One slide must stop early, so that a finger still fits between its moving column and a fixed box. This piece holds a rubber buffer out from the slide's end plate, in the carriage's path. The plate is 12 mm thick, with an M4 thread right through it. The buffer is 10 mm across and 20 mm long, on an M4 stud 8 mm long, and its tip must lie 52 mm from the plate's face. A ball nut's flange, which leads the carriage, runs past the buffer 10 mm from the thread's axis. If the drive runs on, it pushes with up to 540 N along that axis. Twenty a year are wanted, for a dry room.

The length is the distance that the buffer doesn't cover: 52 - 20 = 32 mm.

Everything lies on one axis, so the post is turned from 6061 bar in one piece with its M4 stud. The stud is 10 mm long and ends inside the 12 mm plate. It only holds the post; the push goes through the shoulder into the plate's face.

At 14 mm diameter, the post gives the 10 mm buffer a full seat and stays 3 mm outside the flange's path. The thinnest section under the push is round the buffer's thread, where 540 N over 141 mm² is 4 MPa, so strength doesn't set the size.

The thread for the buffer is 10 mm deep, 2 mm more than its stud, so the rubber seats before the stud reaches the end. A relief under the shoulder lets the post screw down flat.

The model, in CadQuery:

```python
"""Buffer post. Ends the X travel while a finger still has room between the column and the screen box"""

import cadquery as cq

PITCH = {3: 0.5, 4: 0.7, 5: 0.8, 6: 1, 8: 1.25}
TAP_DRILL = {3: 2.5, 4: 3.3, 5: 4.2, 6: 5, 8: 6.8}
LEAD_IN = 0.5  # chamfer of bores, spigots and shaft ends
END_T = 12
X_STROKE, Y_STROKE = 300, 200
X_INSIDE, Y_INSIDE = 462, 320  # from the motor housing to the end plate
CARRIAGE_L = 86
OVERRUN = 3  # from the end of the travel to a buffer
BUFFER_L = 20
BUFFER_STUD = 8
BUFFER_DEEP = 12
LONG_BUFFER_L = 30  # the buffer at the X slide's motor end
X_HOME, Y_HOME = [buffer - BUFFER_DEEP + OVERRUN + CARRIAGE_L / 2 for buffer in (LONG_BUFFER_L, BUFFER_L)]  # the carriage's middle at the motor end
BUFFER_POST_D, BUFFER_POST_L = 14, (X_INSIDE - X_HOME - X_STROKE) - (Y_INSIDE - Y_HOME - Y_STROKE)


def tapped(body, m, deep):
    """Threads at their major diameter; a blind one is drilled two pitches deeper."""
    return (
        body.faces(">Z").workplane(origin=(0, 0, 0))
        .cskHole(m, m + 0.4, 90, depth=deep)
        .faces(">Z").workplane(origin=(0, 0, 0))
        .hole(TAP_DRILL[m], deep + 2 * PITCH[m])
    )


def turned(*outline):
    """Revolves an outline of (radius, z) about z."""
    return cq.Workplane("XZ").polyline(outline).close().revolve(360, (0, 0), (0, 1))


def stud_outline(m, length):
    """A threaded stud below z = 0, from its tip to the relief under the shoulder."""
    root, relief = m / 2 - 0.7 * PITCH[m], 2
    return [(0, -length), (root, -length), (m / 2, m / 2 - root - length), (m / 2, -relief), (root, -relief), (root, 0)]


def barrel_outline(d, length):
    return [(d / 2, 0), (d / 2, length - LEAD_IN), (d / 2 - LEAD_IN, length), (0, length)]


post = turned(*stud_outline(4, END_T - 2), *barrel_outline(BUFFER_POST_D, BUFFER_POST_L))
post = tapped(post, 4, BUFFER_STUD + 2)

result = post
```
